800,000 a year: the centre of a small drone's rotor, which joins two folding blades to the shaft and turns at 7,700 rpm with up to 4.7 mN·m. Heights run along the shaft from the arm's reference plane: the upper bush's flange ends at −0.5 mm and needs 0.15 mm of play; the knurled shaft is 1.44 mm across, ends at 3.1 mm and has a flat 0.55 mm from its axis from 0.8 mm upward. The blades have eyes 6.4 mm across and 2 mm thick with 3.2 mm bores, centred 6.5 mm each side of the axis at 5 mm height, they must swing freely, and each pulls outward with about 7 N. A cap seats at 6.1 mm, with 1.3 mm pegs on the blade pivots and one 1.2 mm screw in the middle.

Both blades must swing freely yet come off from above, so the hub is a plate with two upright posts, and the cap rests on the posts instead of on the blades. The posts are 3 mm across and 2.2 mm tall, which leaves a 2 mm eye 0.2 mm of play. They are hollow and take the cap's pegs. Even without the cap's help, 7 N at 1.1 mm height bends a post with 7.7 N·mm / 2.5 mm³ = 3 MPa, little for moulded nylon.

The 1.35 mm bore presses onto the 1.44 mm knurl. From 1.1 mm height it becomes a D that fits the shaft's flat, so torque does not depend on the press fit alone. The lower part stays round and guides the shaft in.

A 4 mm stem reaches down to −0.35 mm, where a feeler over the bush sets the play as the hub is pressed on. Above the plate the same stem holds the screw, in a 0.95 mm pilot hole.

The model, in build123d:

```python
"""Hub."""

import math
from build123d import *

SIDES = (1, -1)
UP = (Align.CENTER, Align.CENTER, Align.MIN)
DRAFT = 1
KNURL_BITE = 0.09
LEAD_IN = 0.3
POD_WELL_Z = -1
BUSH_FLANGE_T = 0.5
SHAFT_TIP_D = 1.44
SHAFT_TOP, SHAFT_FLAT_Z, SHAFT_FLAT = 3.1, 0.8, 0.55  # the flat's distance from the axis
END_FLOAT = 0.15  # the hub is pressed down on a feeler while the pod is open and the shaft's head stands on an anvil
PIVOT_R, PIVOT_D = 6.5, 3
HUB_L, HUB_W, HUB_STEM_D = 19.8, 6.6, 4
HUB_STEM_Z, HUB_PLATE_Z, HUB_PLATE_T = POD_WELL_Z + BUSH_FLANGE_T + END_FLOAT, 2.7, 1.2
CAP_Z = 6.1
CAP_PEG_D = 1.3
CAP_PEG_PLAY = 0.1
HUB_SCREW_PILOT = 0.95


def tan(degrees):
    return math.tan(math.radians(degrees))


def spot(u, v, w, axis):
    """The point u, v across an axis and w along it."""
    return Vector(*{"x": (w, u, v), "y": (u, w, v), "z": (u, v, w)}[axis])


def peg(u, v, d, start, end, draft=0, axis="z"):
    """A round pin or hole of diameter d at its start."""
    plane, length = Plane(spot(u, v, start, axis), z_dir=spot(0, 0, end - start, axis)), abs(end - start)
    with BuildPart(plane) as body:
        if draft:
            Cone(d / 2, d / 2 - length * tan(draft), length, align=UP)
        else:
            Cylinder(d / 2, length, align=UP)
    return body.solid()


def mouth(u, v, d, at, inward, lead=LEAD_IN, axis="z"):
    """The lead-in chamfer of a hole whose mouth lies at "at"."""
    return peg(u, v, d + 2 * lead, at, at + inward * (lead + 0.05), 45, axis)


bore, plate_top = SHAFT_TIP_D - KNURL_BITE, HUB_PLATE_Z + HUB_PLATE_T
with BuildPart() as hub:
    with BuildSketch(Plane.XY.offset(HUB_PLATE_Z)):
        SlotOverall(HUB_L, HUB_W)
    extrude(amount=HUB_PLATE_T)
    with BuildSketch(Plane.XY.offset(plate_top)):  # the blades' pivots
        with GridLocations(2 * PIVOT_R, 0, 2, 1):
            Circle(PIVOT_D / 2)
    extrude(amount=CAP_Z - plate_top)
    chamfer(hub.edges().group_by(Axis.Z)[-1], LEAD_IN / 2)
    add([peg(0, 0, HUB_STEM_D, HUB_PLATE_Z, z, DRAFT) for z in (HUB_STEM_Z, CAP_Z)])
    with BuildSketch(Plane.XY.offset(HUB_STEM_Z)):
        Circle(bore / 2)
    extrude(amount=SHAFT_FLAT_Z + 0.3 - HUB_STEM_Z, mode=Mode.SUBTRACT)
    with BuildSketch(Plane.XY.offset(HUB_STEM_Z)):  # D-hole for the shaft's flat
        Circle(bore / 2)
        with Locations((SHAFT_FLAT + 1, 0)):
            Rectangle(2, 2, mode=Mode.SUBTRACT)
    extrude(amount=SHAFT_TOP + 0.3 - HUB_STEM_Z, mode=Mode.SUBTRACT)
    holes = [mouth(0, 0, bore, HUB_STEM_Z, 1), peg(0, 0, HUB_SCREW_PILOT, SHAFT_TOP, CAP_Z)]
    for side in SIDES:
        holes += [peg(side * PIVOT_R, 0, CAP_PEG_D + CAP_PEG_PLAY, HUB_PLATE_Z, CAP_Z), mouth(side * PIVOT_R, 0, CAP_PEG_D + CAP_PEG_PLAY, CAP_Z, -1, LEAD_IN / 2)]
    add(holes, mode=Mode.SUBTRACT)

result = hub.part
```
